Wet gloves slip on bare metal, so the palm-side lever of a pair of pruning shears needs a comfortable covering. With x measured from the pivot, the aluminium lever leaves its 14 mm thick head near x = 30 and ends at x = 147; it is 9 mm wide in the squeezing direction at x = 50, 7 mm at x = 98 and 9.4 mm at x = 134, and about 16 mm deep across the palm. On its inner side, at x = 35.5, it carries the seat of the spring that opens the shears, 6.6 mm across with a 4 mm peg, which must stay bare. The hand presses with up to 300 N around x = 100, thousands of times a day, from -10 to 40 °C in rain and sap, and it must not slide forward to the jaws. We build 50,000 tools a year with one such covering each.

Soft PVC grips well when wet and stands rain and sap. I mould it straight over the finished lever, so there is no loose sleeve to creep, and the mould closes on the metal for a clean front end.

The skin is 1.5 mm thick over most of its length. That brings the depth across the palm to 19 mm, which spreads 300 N over a broad face. In the squeezing direction the grip stays slim, about 10 mm at x = 98, and widens to 12.4 mm near the tail to fill the heel of the hand.

The metal inside also widens, from 7 to 9.4 mm, so the skin would have to stretch to pull off over the tail. At the front the outer side rises about 8 mm into a shoulder, which stops the hand before the jaws.

The part in FreeCAD (millimetres):

```python
"""Palm grip."""

import math
import FreeCAD as App
import Part
from FreeCAD import Vector

parting, head_half, draft_angle, edge_r = -2, 7, 3, 2
palm_stop = 3.9
stop_stock = 1
palm_head = [(16.5, palm_stop - stop_stock, 2.5), (26.8, palm_stop - stop_stock, 2.5), (29, 15.8, 4), (38, 15.8, 2.5), (38, 20, 4), (29.8, 30.5, 2.5), (9.7, 19, 2.5), (4.3, 10.2, 2.5)]
skin = 1.5
core_start = head_half - 0.35  # the half height at which a grip's core begins, inside the head
palm_rows = [(27.6, 30.9, 36.1, 14.3, 8.9, 1, 0), (30.7, 32.2, 38.5, 14.3, 9, 1, 0), (34.3, 30.2, 41.3, 13.6, 9, 0.9, 0), (40, 26.3, 45.5, 12.7, 9, 0.8, 0),
             (48, 24.3, 52.5, 12.1, 9, 0.75, 0), (59, 24.7, 62, 12.8, 9.1, 0.72, 0), (71, 25.7, 73, 14.7, 9.3, 0.7, 0), (84, 26.5, 85, 16.3, 9.5, 0.7, 0.1),
             (98, 27.2, 98, 17.1, 9.5, 0.7, 0.4), (111, 27.1, 111, 16.5, 9.5, 0.7, 0.8), (123, 26.6, 123, 15.3, 9.5, 0.7, 1), (134, 26.1, 134, 13.7, 9.2, 0.7, 1),
             (143, 25.3, 143, 14.1, 8, 0.65, 0.9)]
spring_x = 35.5
spring_to = 14
peg_d = 4
peg_length = 4
boss_d = 6.6


def rounded(corners, inset=0, z=0):
    """A closed outline through corners (x, y, radius), at height z; an inset moves a counterclockwise one inwards."""
    points = [Vector(x, y, z) for x, y, _ in corners]
    starts, ends, arcs = [], [], []
    for k, (corner, (_, _, radius)) in enumerate(zip(points, corners)):
        back = (points[k - 1] - corner).normalize()
        ahead = (points[(k + 1) % len(points)] - corner).normalize()
        inward = (back + ahead).normalize()
        half_angle = back.getAngle(ahead) / 2
        if inset:
            shift = -inset if back.cross(ahead).z > 0 else inset
            corner = corner + inward * (shift / math.sin(half_angle))
            radius -= shift
        reach = radius / math.tan(half_angle)
        start, end = corner + back * reach, corner + ahead * reach
        starts.append(start)
        ends.append(end)
        if radius:
            middle = corner + inward * (radius / math.sin(half_angle) - radius)
            arcs.append(Part.Arc(start, middle, end).toShape())
        else:
            arcs.append(None)
    edges = []
    for k, arc in enumerate(arcs):
        if arc:
            edges.append(arc)
        edges.append(Part.LineSegment(ends[k], starts[(k + 1) % len(starts)]).toShape())
    return Part.Wire(edges)


def head(corners):
    """What the forging dies form of a handle's head, above and below the parting."""
    lean = head_half * math.tan(math.radians(draft_angle))
    half = Part.makeLoft([rounded(corners), rounded(corners, lean, head_half)], True, True)
    half = half.makeFillet(edge_r, [edge for edge in half.Edges if edge.BoundBox.ZMin > head_half - 0.1])
    return half.fuse(half.mirror(Vector(0, 0, 0), Vector(0, 0, 1))).translated(Vector(0, 0, parting))


def section(middle, across, half, high, full, scoop, crown):
    """A handle's cross-section: four curves from the parting, where they lean for draft, to the crown."""
    curves = []
    for up, peak, edge, k in ((high, crown, half, full), (high, crown, -half, full * (1 - 0.75 * scoop)), (-high, 0, -half, full), (-high, 0, half, full)):
        lean = math.copysign(0.09 * k * high, edge)
        points = [(edge, 0), (edge - lean, k * up), (peak + k * (edge - lean - peak), up), (peak, up)]
        curve = Part.BezierCurve()
        curve.setPoles([middle + across * x + Vector(0, 0, z) for x, z in (points if edge * up > 0 else points[::-1])])
        curves.append(curve.toBSpline())
    # each pair of curves joins smoothly at its crown into one edge
    upper, upper_end, lower, lower_end = curves
    upper.join(upper_end)
    lower.join(lower_end)
    return Part.Wire([upper.toShape(), lower.toShape()])


def lever(rows, inset=0):
    """A smooth body through the rows, with a round tail; with an inset, the core under a skin that thick."""
    sections = []
    outers, inners = ([Vector(*row[k:k + 2], parting) for row in rows] for k in (0, 2))
    for k, (high, full, scoop) in enumerate(row[4:] for row in rows):
        across = (outers[k] - inners[k]).normalize()
        slant = [(edge[min(k + 1, len(rows) - 1)] - edge[max(k - 1, 0)]).normalize().cross(across).Length for edge in (outers, inners)]
        gap = high - core_start if inset and not k else inset
        outer, inner = outers[k] - across * (gap / slant[0]), inners[k] + across * (gap / slant[1])
        middle, half = (outer + inner) * 0.5, (outer - inner).Length / 2
        crown = scoop * (half + 3 * inset) / 4
        sections.append(section(middle, across, half, high - gap, full, scoop, crown))
    along = across.cross(Vector(0, 0, across.y)).normalize()
    for size in (0.8, 0.5, 0.2):
        sections.append(section(middle + along * (half * math.sqrt(1 - size**2)), across, half * size, (high - inset) * size, full, scoop, crown * size))
    return Part.makeLoft(sections, True, False, False, 8)


def peg(y, way):
    """The spring's seat at y, with the peg that points into the spring."""
    corners = [(0, -4, 0), (boss_d / 2, -4, 0), (boss_d / 2, -0.15, 0.5), (peg_d / 2, 0.05, 0), (peg_d / 2 - 0.5, peg_length, 1.2), (0, peg_length, 0)]
    seat = Part.Face(rounded(corners)).revolve(Vector(0, 0, 0), Vector(0, 1, 0), 360)
    seat.Placement = App.Placement(Vector(spring_x, y, parting), App.Rotation(Vector(0, 0, -1), Vector(0, way, 0), Vector(way, 0, 0)))
    return seat


palm_forging = head(palm_head).fuse(lever(palm_rows, skin)).fuse(peg(spring_to, -1))

grip = lever(palm_rows).cut(palm_forging).removeSplitter()

result = grip
Part.show(result)
```
